A drone's body consists of two level plates, 40 mm apart, with electronics between them. One side needs a plain closure against spray and fingers.

Requirements, from the centre of that side:

- The plates' straight edge is 270 mm long.
- Four M3 threads in two spacers between the plates lie at ±122 mm along the side and ±8 mm in height.
- The spacers' outer faces stand 3 mm inside the plates' edges; the closure, apart from its screw heads, should not stick out beyond those edges.
- It carries no load except knocks in handling.
- It must come off with a hex key and go back without forcing the plates apart.
- Wet with pesticide, and rinsed daily.
- Quantity: 200 a year.

This is a cover, so the cheapest flat piece that resists the chemicals will do. Phenolic laminate 2 mm thick is routed to outline and drilled in the same setting.

The height is 39.6 mm in a 40 mm gap. The 0.2 mm left above and below lets the panel drop in without prying the plates; it sheds spray but is no watertight seal. The length is 264 mm, which leaves 3 mm at each end of the straight edge.

With the spacers' faces 3 mm inside, a 2 mm sheet sits 1 mm behind the plates' edges, which shield it from knocks; only the screw heads stand slightly proud. Four 3.4 mm holes give the M3 screws some play for the spacers' tolerance. The corners have a 2 mm radius. The panel is symmetrical, so it can't be fitted the wrong way round.

The model, in build123d:

```python
"""Side panel."""

from build123d import *

PANEL_T = 2
M3_CLEAR = 3.4
POST_ALONG = 122
POST_PITCH = 16
PANEL_HALF, PANEL_H = 132, 39.6
CHEEK_R = 2
CUT = Mode.SUBTRACT


def panel_outline():
    with BuildSketch() as outline:
        RectangleRounded(2 * PANEL_HALF, PANEL_H, CHEEK_R)
        with GridLocations(2 * POST_ALONG, POST_PITCH, 2, 2):
            Circle(M3_CLEAR / 2, mode=CUT)
    return outline.sketch


with BuildPart() as panel:
    extrude(panel_outline(), PANEL_T)

result = panel.part
```
